A 17 g motor lies in the open cradle of a gear case and must stay there through knocks, taken as 15 N along its axis, yet come out by hand. From the output shaft, the motor's rear face is at 50 mm, with a 6 mm boss at its centre, and solder tags stand 7.4 mm to each side of the centre line; the cradle is 17.4 mm thick, and on each side has a hook 4.8 mm wide and 1.3 mm high, with its holding face at 29.5 mm and a ramp toward the motor. Plates 19 mm apart enclose it all, with windows only over the hooks; the motor is fitted and removed while the gear case is out from between them. The annual quantity is 8,000.

Only 0.8 mm is free between cradle and plate, so I use a U of 0.5 mm PET sheet, which leaves 0.3 mm. It is laser cut flat and bent hot over a form.

The legs lie on the cradle, and a window in each, 3.5 x 5.2 mm, drops over its hook. The window's edge meets the holding face just as the strap's back touches the motor, so there is no slack. Beyond each window 3.1 mm of sheet takes the pull. Beside the windows the stress is 15 / (2 x 7.4 x 0.5) = 2 MPa.

To pass a hook a leg springs out by 1.3 mm, for which there is room only outside the plates. Over about 19 mm that strains the sheet by less than 0.3%, so the strap can be refitted many times.

The 12.6 mm width passes between the solder tags, and a 6.4 mm hole clears the boss.

The model, in FreeCAD:

```python
"""Motor strap."""

import FreeCAD as App
import Part
from FreeCAD import Vector

FRAME_GAP = 19
CASE_END = 25
CRADLE_H = 8.7
LUG_X = 31
LUG_L = 3
LUG_W = 4.8
STRAP_T, STRAP_W, STRAP_R, STRAP_WEB = 0.5, 12.6, 2, 3.1
STRAP_WINDOW = (LUG_L + 0.5, LUG_W + 0.4)
STRAP_START = LUG_X - LUG_L / 2 - STRAP_WEB
MOTOR_CAN_L = 20
MOTOR_CAP_L = 5
MOTOR_BOSS_D = 6
STRAP_HOLE_D = MOTOR_BOSS_D + 0.4
MOTOR_END = CASE_END + MOTOR_CAN_L + MOTOR_CAP_L


def rounded_block(grow):
    """Block from the strap's open end to the motor's end, rounded at the far corners."""
    end = MOTOR_END + grow
    half_h = CRADLE_H + grow
    block = Part.makeBox(end - STRAP_START, STRAP_W, 2 * half_h,
                         Vector(STRAP_START, -STRAP_W / 2, -half_h))
    corners = [e for e in block.Edges
               if abs(e.CenterOfMass.x - end) < 1e-4 and abs(e.CenterOfMass.y) < 1e-4]
    return block.makeFillet(STRAP_R + grow, corners)


strap = rounded_block(STRAP_T).cut(rounded_block(0))

window = Part.makeBox(*STRAP_WINDOW, FRAME_GAP,
                      Vector(STRAP_START + STRAP_WEB, -STRAP_WINDOW[1] / 2, -FRAME_GAP / 2))
strap = strap.cut(window)

hole = Part.makeCylinder(STRAP_HOLE_D / 2, 4, Vector(MOTOR_END - 2, 0, 0), Vector(1, 0, 0))
strap = strap.cut(hole)

result = strap
Part.show(result)
```
